Grit for a blast gun is sucked from a hopper through a tube. Air let in by a small valve runs down a sleeve around that tube and carries the grains back up inside it. This part joins tube, sleeve, valve and hose. Origin: outer end of the sleeve, on the common level axis; x toward the hose.

- Sleeve: 23.9 outside, 20 bore, ends at x 0
- Tube: 16 outside, 13 bore, 203 long, passes through the sleeve and ends at x 25
- Bleed valve: upright on top at x 8, G1/4 male thread 6 long, hexagon 16 across flats with a flat shoulder
- Hose end: G1/2 male thread 11 long, on the axis
- Valve air may reach only the ring between sleeve and tube
- Tube and sleeve stay concentric while the hose pulls with 50 N
- Abrasive grit inside, dust outside
- 150 a year

Three of the four connections share one axis, so this is a lathe part: S235 bar, 36 diameter and 56 long, with a stepped bore.

From the sleeve's side it is 24 for 12 deep, then 20 down to 28, then 16.1 for the tube. The middle step is the air room. It is 16 long, so the valve's port, 13.2 wide, opens wholly between the sleeve's end and the tube's seat, into a ring 2 wide. The tube's seat shuts that ring off from the hose. The tube ends level with the floor of the G1/2 port. From there grit crosses 8 of open port, 19.2 wide, to the hose end.

Sleeve and tube are bonded in. On the sleeve's seat alone, a straight pull gives 50 N / (π x 24 x 12) = 0.06 MPa. The seats alone don't make the two concentric: 0.1 of play over the tube's seat, 9 long, lets the tube's far end, about 200 away, stray by 0.1 x 200 / 9 = 2.2, more than the ring's 2. So a loose ring, 16.1 inside and 19.9 outside, centres that end in the sleeve to within (0.1 + 0.1) / 2 = 0.1 until the bond has set. The ring is a fitting tool, 20 long and pushed half its length into the sleeve. It is then pulled out, as it would shut off the air.

A flat is milled 16 above the axis. It is 16.5 wide, which takes the valve's shoulder across its flats, and leaves 6 of thread. The finish is blackening, which adds hardly any thickness to threads and seats.

CAD program (OpenSCAD, mm):

```openscad
/* Pickup head. z runs along the axis toward the hose, and y up.
   z 0 is the face on the sleeve's side, at x -12 in the brief.
   HEAD_X and BLEED_X count from the middle of the hopper, at x -172. */

$fn = 96;

SLEEVE_D = 24;
SLEEVE_BORE = 20;
SLEEVE_SEAT = 12;
HEAD_CHAMFER = 1.5;
HEAD_ROOM = 28;
HEAD_FLAT = 32;
TUBE_SEAT = 16.1;
HEAD_X = 160;
HEAD_D = 36;
HEAD_L = 56;
BLEED_X = 180;
BLEED_SEAT = 16;
G14 = 13.16;
G12 = 20.96;
G12_CORE = 19.2;
G12_THREAD = 15;
G12_DEPTH = 19;
eps = 0.01;

module head() {
    hull() {
        cylinder(d = HEAD_D - 2 * HEAD_CHAMFER, h = HEAD_L);
        translate([0, 0, HEAD_CHAMFER])
            cylinder(d = HEAD_D, h = HEAD_L - 2 * HEAD_CHAMFER);
    }
}

// Bore from the face on the sleeve's side, z 0.
module bottom_bore(d, depth) {
    translate([0, 0, -eps])
        cylinder(d = d, h = depth + eps);
}

// Bore from the face on the hose's side, z HEAD_L.
module top_bore(d, depth) {
    translate([0, 0, HEAD_L - depth])
        cylinder(d = d, h = depth + eps);
}

difference() {
    head();
    bottom_bore(TUBE_SEAT, HEAD_L + eps);  // a loose ring centres the tube's far end while the bond sets
    bottom_bore(SLEEVE_BORE, HEAD_ROOM);
    bottom_bore(SLEEVE_D, SLEEVE_SEAT);
    top_bore(G12_CORE, G12_DEPTH);
    top_bore(G12, G12_THREAD);  // G1/2 port
    translate([-HEAD_D, BLEED_SEAT, -eps])
        cube([2 * HEAD_D, HEAD_D - BLEED_SEAT, HEAD_FLAT + eps]);
    translate([0, 0, BLEED_X - HEAD_X])
        rotate([-90, 0, 0])
            cylinder(d = G14, h = HEAD_D);  // G1/4
}
```
